- Takes the drive in the third of four stages in a steering servo, at 3.6 to 1, and passes it to the pinion it sits on.
- Heights in mm from the wheel's underside.
- Driving pinion: hardened steel, module 0.4, 10 teeth, shift 0.4, at 9.3 centres; full teeth from -0.5 to 2.2.
- Own pinion: module 0.6, 10 teeth, shift 0.35, root 4.92, its teeth turned down to 6.6 across from 0 to 2.2, with a shoulder at 0. The wheel must grip it without slip.
- A 6.5 shaft stands 11.0 from the axis. A roof bush begins at 2.3.
- Torque: 0.63 N m at stall, both directions.
- Greased, in a closed case.
- Quantity: 50,000 yearly.

The ratio gives 36 teeth. At a pitch radius of 7.2 they carry 0.63 N m / 7.2 mm = 87 N. The height allows a face of 2.0, on which the root sees about 290 MPa. Brass yields near 310, so the wheel is 16MnCr5, hobbed and case-hardened, which also suits its hardened mate.

Standard centres for 46 teeth of module 0.4 are 9.2. The pinion's shift of 0.4 would spread them too far, so the wheel takes -0.14 and the pair runs at 9.3. The wheel is then 15.1 across and clears the neighbouring shaft by 0.2.

For the grip, the hole is drilled to 5.2, clear of the pinion's roots, and broached to the form of its turned-down teeth, 0.03 tight. The teeth themselves carry the torque, so no key is needed. The serration's axis must lie in a zone 0.03 across on the axis of the wheel's own teeth, to keep the mesh even.

CAD program (build123d, mm):

```python
"""Third wheel."""

import math
from typing import NamedTuple
from build123d import *

class Gear(NamedTuple):
    module: float
    teeth: int
    shift: float
    thinned: float  # taken off the tooth's thickness, for backlash
    topped: float = 0.0  # taken off the outside diameter, to keep a land on the tips or room round them

    @property
    def tip_d(self):
        return self.module * (self.teeth + 2 + 2 * self.shift) - self.topped

    @property
    def root_d(self):
        return self.module * (self.teeth - 2.5 + 2 * self.shift)


THIRD_WHEEL = Gear(0.4, 36, -0.14, 0.015)
THIRD_PINION = Gear(0.6, 10, 0.35, 0.015)
PRESSURE_ANGLE = 20
THIRD_B = 2.0
PRESS = 0.03
THIRD_SPIGOT_D = 6.6
THIRD_HOLE_D = 5.2


def tooth_outline(gear, tighter=0.0):
    """Involute teeth, one of them centred on +x."""
    pressure = math.radians(PRESSURE_ANGLE)
    base_r = gear.module * gear.teeth / 2 * math.cos(pressure)
    root_r, tip_r = gear.root_d / 2, gear.tip_d / 2
    thickness = gear.module * (math.pi / 2 + 2 * gear.shift * math.tan(pressure)) - gear.thinned - tighter
    involute = lambda angle: math.tan(angle) - angle
    half = lambda r: thickness / (gear.module * gear.teeth) + involute(pressure) - involute(math.acos(min(base_r / r, 1)))
    polar = lambda r, angle: (r * math.cos(angle), r * math.sin(angle))
    foot_r, pitch = root_r + gear.module / 4, 2 * math.pi / gear.teeth
    start_r = max(base_r, foot_r)
    flank = (start_r, (start_r + tip_r) / 2, tip_r)
    with BuildLine() as tooth:
        for side in (-1, 1):
            ThreePointArc(*(polar(r, side * half(r)) for r in flank))
            if start_r > foot_r:
                Line(*(polar(r, side * half(r)) for r in (foot_r, start_r)))
        ThreePointArc(*(polar(tip_r, k * half(tip_r)) for k in (-1, 0, 1)))
        ThreePointArc(polar(foot_r, half(foot_r)), polar(root_r, pitch / 2), polar(foot_r, pitch - half(foot_r)))
    with BuildSketch() as outline:
        make_face([edge.rotate(Axis.Z, 360 * k / gear.teeth) for k in range(gear.teeth) for edge in tooth.edges()])
    return outline.sketch


def serrated_hole(pinion, spigot_d, hole_d):
    """A drilled hole, broached to grip the topped teeth of a pinion on their tips and flanks."""
    with BuildSketch() as hole:
        Circle((spigot_d - PRESS) / 2)
        add(tooth_outline(pinion, PRESS), mode=Mode.INTERSECT)
        Circle(hole_d / 2)
    return hole.sketch


wheel = THIRD_WHEEL
width = THIRD_B
hole = serrated_hole(THIRD_PINION, THIRD_SPIGOT_D, THIRD_HOLE_D)

with BuildPart() as gear:
    extrude(tooth_outline(wheel), amount=width)
    extrude(hole, amount=width, mode=Mode.SUBTRACT)

result = gear.part
```
